- Holds the heel of the right boot beside the ground foot of a leg exoskeleton, through a hinge on the boot's outer side.
- Datum: middle of the heel's width, underside of this part, y forward from the ankle.
- Boot heel: up to 100 wide.
- Hinge block on the outer side: face 40 long and 48 high, M6 threads at y −6, heights 21 and 49. The screw heads, 3.3 high, lie inside and are turned with a key from the boot's inner side.
- Heel loop, M5: outer side (−63, 76), (−63, 60), (−45, 64); inner side (−45, 36), (−45, 20), (−63, 20), as y and height.
- Instep strap, M5: (32, 36) on both sides.
- A 3 mm rubber tread goes underneath.
- Worst load: a 100 kg wearer, with support only at the inner edge and at the hinge pin, 73 outward.
- Floor dirt and sweat. 20 a year.

The boot needs a floor and two walls, which one bent sheet gives without a joint. Inside it is 108 wide. The M6 heads take 3.3 mm and the flanges of the M5 clinch nuts opposite take 2, so 102.7 stays free for a 100 mm heel.

In the worst case the floor spans 123 mm from the tread's inner edge to the pin. With the weight spread over a 100 mm heel it sees about 17 N m. With 117 mm of length and 4 mm of thickness that is about 55 MPa, and the wall under the hinge block sees about 60, well below the yield of 5052-H32. This alloy also bends at an inner radius of 4 mm.

The outer wall rises to 84 at the rear for the loop's high screws and slopes to 50 at the front. The inner wall is 46 high and cut down to 16 between the loop and strap screws, so that a key reaches the hinge screws.

The blank is laser cut and bent to a U. The clinch-nut holes are drilled in a jig afterwards, so that they do not depend on the bends.

CAD program (build123d, mm):

```python
"""Right sole bridge."""

import math
from dataclasses import dataclass
from build123d import *

PITCH = {2: 0.4, 2.5: 0.45, 3: 0.5, 4: 0.7, 5: 0.8, 6: 1, 8: 1.25}
CLEAR = {2: 2.4, 2.5: 2.7, 3: 3.4, 4: 4.5, 5: 5.5, 6: 6.6, 8: 9}
CLINCH_HOLE = 6.4  # for a self-clinching nut M5
LEAD_IN = 0.4
DRILL_POINT = 140
REAM_STOCK = 0.2
BINDING_Y = -6
BINDING_SCREWS = (21, 49)
BOOT_W, BRIDGE_T, BRIDGE_R, BRIDGE_REAR, BRIDGE_FRONT = 108, 4, 4, -72, 45  # a heel of 100 passes between bolt heads and nuts
LOOP_SCREWS = {1: [(-63, 76), (-63, 60), (-45, 64)], -1: [(-45, 36), (-45, 20), (-63, 20)]}  # outer and inner side: y, height
INSTEP_SCREW = (32, 36)
X = Vector(1, 0, 0)
Y = Vector(0, 1, 0)
UP = (Align.CENTER, Align.CENTER, Align.MIN)


@dataclass
class Bore:
    """A hole from a point on a face, along a way into the piece. kind: drill, tap, ream, or seat (bored, with a flat floor)."""

    kind: str
    d: float
    at: tuple
    way: Vector
    depth: float
    blind: bool = False
    sunk: tuple = (0, 0)  # counterbore: diameter, depth
    cone: float = 0  # countersink: diameter
    point: float = DRILL_POINT

    @property
    def core(self):
        return round(self.d, 1) - {"tap": PITCH.get(self.d), "ream": REAM_STOCK}.get(self.kind, 0)

    @property
    def drilled(self):
        return self.depth + (0 if not self.blind else {"tap": 3 * PITCH.get(self.d, 0), "ream": 1}.get(self.kind, 0))

    @property
    def mouth(self):
        return self.cone or (self.d + 2 * LEAD_IN if self.kind in ("ream", "seat") else 0)


def bore(*groups):
    """Cuts the holes into the piece that is being built."""
    for h in (h for group in groups for h in group):
        with Locations(Plane(h.at, z_dir=h.way)):
            Cylinder(h.d / 2, h.depth, align=UP, mode=Mode.SUBTRACT)
            if h.sunk[0]:
                Cylinder(h.sunk[0] / 2, h.sunk[1], align=UP, mode=Mode.SUBTRACT)
            if h.mouth:
                Cone(h.mouth / 2, h.d / 2, (h.mouth - h.d) / 2, align=UP, mode=Mode.SUBTRACT)
            if h.blind and h.kind != "seat":
                Cylinder(h.core / 2, h.drilled, align=UP, mode=Mode.SUBTRACT)
                with Locations((0, 0, h.drilled)):
                    Cone(h.core / 2, 0, h.core / 2 / math.tan(math.radians(h.point / 2)), align=UP, mode=Mode.SUBTRACT)


def bridge_holes(side):
    return [Bore("drill", CLINCH_HOLE, (side * s * (BOOT_W / 2 + BRIDGE_T), y, h), -side * s * X, BRIDGE_T) for s in (1, -1) for y, h in [*LOOP_SCREWS[s], INSTEP_SCREW]]


BRIDGE_BEND = BRIDGE_R + BRIDGE_T


def bridge_flange(outer):
    """A flange of the sole bridge, in y and height, from the end of its bend. The inner one is open for the key."""
    rear, front = BRIDGE_REAR, BRIDGE_FRONT
    edge = [(front, 50), (8, 62), (-40, 84), (rear, 84)] if outer else [(front, 46), (18, 46), (14, 16), (-28, 16), (-34, 46), (rear, 46)]
    with BuildSketch() as flange:
        Polygon((rear, BRIDGE_BEND), (front, BRIDGE_BEND), *edge, align=None)
        fillet(flange.vertices().filter_by(lambda v: v.Y > BRIDGE_BEND + 1), 5)
        if outer:
            with Locations(*[(BINDING_Y, h) for h in BINDING_SCREWS]):
                Circle(CLEAR[6] / 2, mode=Mode.SUBTRACT)
    return flange.sketch


half = BOOT_W / 2
with BuildPart() as bridge:
    with BuildSketch(Plane.XZ.offset(-BRIDGE_FRONT)):
        RectangleRounded(2 * (half + BRIDGE_T), 4 * BRIDGE_BEND, BRIDGE_BEND, align=(Align.CENTER, Align.MIN))
        with Locations((0, BRIDGE_T)):
            RectangleRounded(2 * half, 4 * BRIDGE_BEND, BRIDGE_R, align=(Align.CENTER, Align.MIN), mode=Mode.SUBTRACT)
        split(bisect_by=Plane((0, BRIDGE_BEND, 0), z_dir=-Y))
    extrude(amount=BRIDGE_FRONT - BRIDGE_REAR)
    for s in (1, -1):
        extrude(Plane.YZ.offset(s * half) * bridge_flange(s > 0), amount=BRIDGE_T, dir=s * X)
    bore(bridge_holes(1))

result = bridge.part
```
